On the back of our robot a removable cabinet is held by a hooked lever. This part carries the lever.

The lever is a 3 mm steel plate that stands upright, fore and aft. Datum: the lever's middle plane, on top of the chassis plate, below its pivot.
- Pivot: a shoulder screw, 6 mm thick and 4 mm long with 9.5 mm of M5 thread and a lock nut, 36 mm up.
- Swing stop: a second one, 65 mm aft of the pivot and 19 mm up.
- The plate has two M5 threads 24 mm to the right of the lever, 5 and 60 mm aft of the datum.

A pull on the cabinet brings 200 N aft and 85 N up to the pivot. A steady pull can't bring much more, as the robot's brakes then slip.

Room: a drain gutter limits you to 36 mm right of the lever, a sensor to 48 mm ahead of the datum, a spring to 84 mm aft, and the deck above to 48 mm up. Damp is possible. 60 a year.

I make an angle from 3 mm mild steel, laser-cut, bent once and zinc plated. Its upright stands beside the lever, its foot runs right to the plate's threads, and both are 85 mm long, from 10 mm ahead of the pivot to 75 mm aft.

The upright's face lies 2 mm from the lever's middle plane, which leaves 0.5 mm beside the lever. The 4 mm shoulder then gives the same on the other side. Both shoulder screws go into tapped M5 holes in the upright, so pivot and stop are cut in one sheet and keep their distance. The lock nuts go on behind the upright, so that the swinging lever can't work its screws loose.

The pull tries to tip the angle aft: 200 × 36 / 55 = 131 N on the front foot screw, and the upward part adds about 93. That 224 N lifts at the lever, 24 mm from the screw, so the front half of the foot sees up to 5.4 N m at the screw's hole. On 42.5 − 5.5 = 37 mm of sheet that is about 97 MPa, and mild steel yields at 235. The foot also pries on its outer edge, 9 mm beyond the screw, which can raise the screw's load to 224 × 33 / 9 = 821 N. An M5 screw holds several times that.

The foot ends 33 mm from the lever, just clear of the gutter, and the upright ends 46 mm up, 2 mm below the deck.

The part in CadQuery (millimetres):

```python
"""Latch bracket. The origin lies in the lever's middle plane on top of the chassis plate, 170 ahead of the pivot; x points left, y aft and z up."""

import cadquery as cq

STEEL, STEEL_R = 3, 3  # bent steel sheet and its inside radius
PLATE = 6  # chassis plates
CLEAR = {2.5: 2.9, 3: 3.4, 4: 4.5, 5: 5.5, 6: 6.6, 8: 9}  # ISO 273 medium
TOP_Z = 386  # underside of the top plate
LATCH_PIVOT = (170, 428)
LATCH_GUIDE = (235, 411)
LEVER_H = 20
LATCH_FOOT_X = -24
LATCH_FOOT_Y = (175, 230)
TOP_TOP = TOP_Z + PLATE
LEVER_Z = LATCH_PIVOT[1] - LEVER_H / 2

LATCH_FOOT_POINTS = [(LATCH_FOOT_X, y) for y in LATCH_FOOT_Y]

face = -STEEL / 2 - 0.5
foot_end = LATCH_FOOT_X - 9
height = LEVER_Z + LEVER_H - TOP_TOP
front = LATCH_PIVOT[0] - 10
length = LATCH_GUIDE[0] - LATCH_PIVOT[0] + 20

part = (
    cq.Workplane("XZ", origin=(0, front, 0))
    .polyline(
        [
            (foot_end, 0),
            (face, 0),
            (face, height),
            (face - STEEL, height),
            (face - STEEL, STEEL),
            (foot_end, STEEL),
        ]
    )
    .close()
    .extrude(-length)
)

# the bend
part = part.edges(
    cq.selectors.NearestToPointSelector((face - STEEL, front + length / 2, STEEL))
).fillet(STEEL_R)
part = part.edges("|Y and >X and <Z").fillet(STEEL_R + STEEL)

# screw holes in the foot
part = (
    part.copyWorkplane(cq.Workplane("XY"))
    .pushPoints(LATCH_FOOT_POINTS)
    .circle(CLEAR[5] / 2)
    .cutThruAll()
)

# pivot and guide holes in the wall
part = (
    part.copyWorkplane(cq.Workplane("YZ"))
    .pushPoints([(y, z - TOP_TOP) for y, z in (LATCH_PIVOT, LATCH_GUIDE)])
    .circle(5 / 2)
    .cutThruAll()
)

result = part
```
